A hydraulic motor's control pressure is set by a screw that loads a spring. This nut locks the screw after setting and closes the joint round it. Heights run from the machined face of the control housing.

- Setting screw: M20 x 1.5, square to the face. Its end stands 18 to 21 mm high, depending on the setting.
- The screw runs in a threaded spring housing, M30 x 1.5 outside, whose end stands 1.5 mm high. The nut must not touch it, and should lock both threads.
- The nut seats on a copper ring, 30 x 36 x 2 mm, lying on the face.
- A second copper ring, 20 x 26 x 1.5 mm, and a closed cap go on top. At least 8 mm of screw must remain for the cap.
- Room: a 43 mm circle.
- The spring pushes the screw outward with up to 305 N. Oil behind it reaches 5 bar.
- Outdoors, mud and wash-down.
- 3,000 a year.

The screw's height decides the thickness. At its lowest position 18 mm stands out. The two rings take 3.5 mm and the cap needs 8 mm, so 6.5 mm is left. I make the nut 6 mm thick, which gives four turns of M20 x 1.5.

Four turns are enough. The spring's 305 N and the oil's 5 bar x 707 mm² = 353 N push outward onto the housing threads, so the nut supplies little more than the clamping force. When tightened, it pulls the screw and the spring housing outward together and takes the play out of both threads.

The hexagon is 36 mm across flats, the least that covers the 36 mm ring all round. Its corners are turned to 40 mm, inside the 43 mm circle. The underside is flat and rests on the ring, 0.5 mm clear of the spring housing. The upper edge is turned off at 30°, which leaves a 35 mm flat for the cap's ring.

It is turned from free-cutting steel, which suits a small threaded part, then tumbled and painted against wash-down.

The model, in CadQuery:

```python
"""Control nut. Heights run from its underside, 2 mm above the housing's machined face."""

import math
import cadquery as cq

LOCK_FLATS = 36
LOCK_HEIGHT = 6
SETTER_THREAD = 20


def tan(a):
    return math.tan(math.radians(a))


def hexagon(flats, foot, top):
    """Six flats on a round whose upper edge is turned off at 30 degrees."""
    bar = (
        cq.Workplane("XY", origin=(0, 0, foot))
        .polygon(6, flats / math.cos(math.radians(30)))
        .extrude(top - foot)
    )
    turned = (
        cq.Workplane("XZ")
        .polyline([(0, foot), *hexagon_profile(flats, foot, top), (0, top)])
        .close()
        .revolve(360, (0, 0, 0), (0, 1, 0))
    )
    return bar.intersect(turned)


def hexagon_profile(flats, foot, top):
    corners = round(1.1 * flats) / 2
    return [(corners, foot), (corners, top - (corners - flats / 2 + 0.5) * tan(30)), (flats / 2 - 0.5, top)]


nut = hexagon(LOCK_FLATS, 0, LOCK_HEIGHT).faces(">Z").workplane(origin=(0, 0, 0)).hole(SETTER_THREAD)

result = nut
```
